A plastic hand grip on a vacuum valve needs a core, so that it can turn a steel screw and stop firmly.

Distances run outward from the fixed bridge that the screw passes through.
- Screw: M8, stainless. It enters this part by 8 mm and is bonded there with threadlocker.
- This part starts 8 mm out. As the grip is screwed in, it must stop on the bridge after exactly that travel.
- Grip: moulded round this part. The underside of its top lies 25 mm out, and the plastic begins 14 mm out.
- The plastic must neither turn nor pull off, with hand torque at both stops and about 100 N of pull by hand. The spring's pull on the screw is borne by the bridge's own M8 thread.
- Indoor air. 2,000 a year.

The plastic needs something to grip both in turning and in pulling. Hexagon bar gives the first for nothing: I take brass C360, 12 mm across flats, cut to 17 mm, which fills the space from the stop to the grip's top. Brass machines quickly and takes threadlocker well.

For the pull, a groove 2 mm wide and 9.5 mm across is turned 12 mm from the inner end, well inside the moulded length. The plastic flows in and locks.

The M8 thread is 10 mm deep for 8 mm of screw. The drilled hole stays blind, so molten plastic can't reach the thread from above. About 1.3 mm of brass remains between hole and groove.

The inner 6 mm stay bare, and the flat end face is the stop on the bridge, metal on metal.

CAD program (build123d, mm):

```python
"""Cap bush. z runs outward from its inner end, which lies 8 mm out from the bridge."""

from math import radians, tan
from build123d import *

G1, G1_5, VALVE_THREAD = 33.25, 47.8, 52  # major diameters of ISO 228 G1 and G1 1/2, and of M52 x 1.5
PITCH = {4: 0.7, 5: 0.8, 6: 1, 8: 1.25, 12: 1.75, VALVE_THREAD: 1.5, G1: 2.309, G1_5: 2.309}
CORE = {4: 3.3, 5: 4.2, 6: 5, 8: 6.8, 12: 10.2, VALVE_THREAD: 50.4, G1: 30.75, G1_5: 45.25}
DRAFT = 1
BUSH_HEX = 12
BUSH_L = 17
BUSH_IN = 8
BUSH_GROOVE = (9.5, 12, 14)


def slope(length, angle=DRAFT):
    return length * tan(radians(angle))


def facing(way, x=0, y=0, z=0):
    """A frame whose z looks to the front, back, left, right, up or down."""
    x_dir, z_dir = {"front": ((1, 0, 0), (0, -1, 0)), "back": ((1, 0, 0), (0, 1, 0)), "left": ((0, -1, 0), (-1, 0, 0)),
                    "right": ((0, 1, 0), (1, 0, 0)), "up": ((1, 0, 0), (0, 0, 1)), "down": ((1, 0, 0), (0, 0, -1))}[way]
    return Plane((x, y, z), x_dir, z_dir).location


def turned(*points):
    with BuildPart() as solid:
        with BuildSketch(Plane.XZ):
            Polygon(*points, align=None)
        revolve(axis=Axis.Z)
    return solid.part


def tube(inside, outside, z0, z1):
    return turned((inside / 2, z0), (outside / 2, z0), (outside / 2, z1), (inside / 2, z1))


def put(solid, places, mode=Mode.ADD):
    add([place * solid for place in places], mode=mode)


def cut(*solids):
    add(solids, mode=Mode.SUBTRACT)


def bore(places, d, depth):
    put(tube(0, d, -depth, 0), places, Mode.SUBTRACT)


def drill(places, d, depth):
    put(turned((0, 0), (d / 2, 0), (d / 2, -depth), (0, -depth - slope(d / 2, 20))), places, Mode.SUBTRACT)


def tap(places, size, depth):
    drill(places, CORE[size], depth + 3 * PITCH[size])
    bore(places, size, depth)


def hexagon(flats, z0, z1):
    with BuildPart() as prism:
        with BuildSketch(Plane.XY.offset(z0)):
            RegularPolygon(flats / 2, 6, major_radius=False)
        extrude(amount=z1 - z0)
    return prism.part


with BuildPart() as bush:
    add(hexagon(BUSH_HEX, 0, BUSH_L))
    cut(tube(BUSH_GROOVE[0], 2 * BUSH_HEX, *BUSH_GROOVE[1:]))
    tap([facing("down")], 8, BUSH_IN + 2)

result = bush.part
```
